Holds down two battery packs in a flying crane that shakes and tilts. Datum: top face of the 5 mm floor plate, midway between the packs.
- Each pack is 65 × 165 × 56 mm and weighs 1.25 kg. They stand side by side along x, 130 mm in all, with their undersides level with the plate's underside.
- The packs go in and out from below while this part stays in place.
- The floor has ribs 24 mm wide at y ±110, with M5 threads at x ±22.
- Power leads, 7 mm thick, leave the packs' tops at x ±50.
- A 5 mm foam pad lies between this part and the packs, and should be squeezed by about 30 %.
- Ten a year.

The packs are pushed up from below, so this part can be a fixed bridge that they press against. It is a strip of 5052-H32, 70 mm wide and 2 mm thick, bent four times into a hat.

The height comes from the foam. The packs stand 51 mm above the floor's top face and the bridge's underside is at 54.5 mm. The 5 mm pad is squeezed into 3.5 mm, which takes up differences between packs and keeps them from rattling.

The sides are 166 mm apart inside, half a millimetre clear of the packs at each end, so they also guide them. Feet reach to the outer edges of the ribs, with two 5.5 mm holes each. At 70 mm wide the strap bears on both packs and leaves 11.5 mm to each lead.

5052 takes tight bends without cracking. The blank is cut by laser and folded on a plain brake.

The model, in CadQuery:

```python
"""Battery strap."""

import cadquery as cq

CLEAR = {3: 3.4, 4: 4.5, 5: 5.5, 6: 6.6, 8: 9}
PLATE_T = 5
RIB_Y = 110
SHEET_T = 2
PACK = (65, 165, 56)
PACK_PLAY = 1
PACK_PAD = 3.5
CRADLE_L = 244
STRAP_W = 70
STRAP_SCREWS = [(x, y) for x in (22, -22) for y in (RIB_Y, -RIB_Y)]

STRAP_SIDE, STRAP_TOP = (PACK[1] + PACK_PLAY + SHEET_T) / 2, PACK[2] - PLATE_T + PACK_PAD + SHEET_T / 2

# One half of the section: the underside from the end inwards, then the upper side
UNDER_HALF = [
    (CRADLE_L / 2, 0),
    (STRAP_SIDE - SHEET_T / 2, 0),
    (STRAP_SIDE - SHEET_T / 2, STRAP_TOP - SHEET_T / 2),
]
UPPER_HALF = [
    (CRADLE_L / 2, SHEET_T),
    (STRAP_SIDE + SHEET_T / 2, SHEET_T),
    (STRAP_SIDE + SHEET_T / 2, STRAP_TOP + SHEET_T / 2),
]
STRAP_OUTLINE = [
    *UNDER_HALF,
    *[(-y, z) for y, z in UNDER_HALF[::-1]],
    *[(-y, z) for y, z in UPPER_HALF],
    *UPPER_HALF[::-1],
]

strap = cq.Workplane("YZ").polyline(STRAP_OUTLINE).close().extrude(STRAP_W / 2, both=True)

# Bends with an inner radius of one thickness
strap = (
    strap.edges("|X")
    .filter(lambda e: abs(e.Center().y) < STRAP_SIDE + SHEET_T and SHEET_T / 2 < e.Center().z < STRAP_TOP)
    .fillet(SHEET_T)
)
strap = (
    strap.edges("|X")
    .filter(lambda e: abs(e.Center().y) < STRAP_SIDE + SHEET_T and not SHEET_T / 2 < e.Center().z < STRAP_TOP)
    .fillet(2 * SHEET_T)
)

strap = strap.cut(cq.Workplane("XY").pushPoints(STRAP_SCREWS).circle(CLEAR[5] / 2).extrude(SHEET_T))

result = strap
```
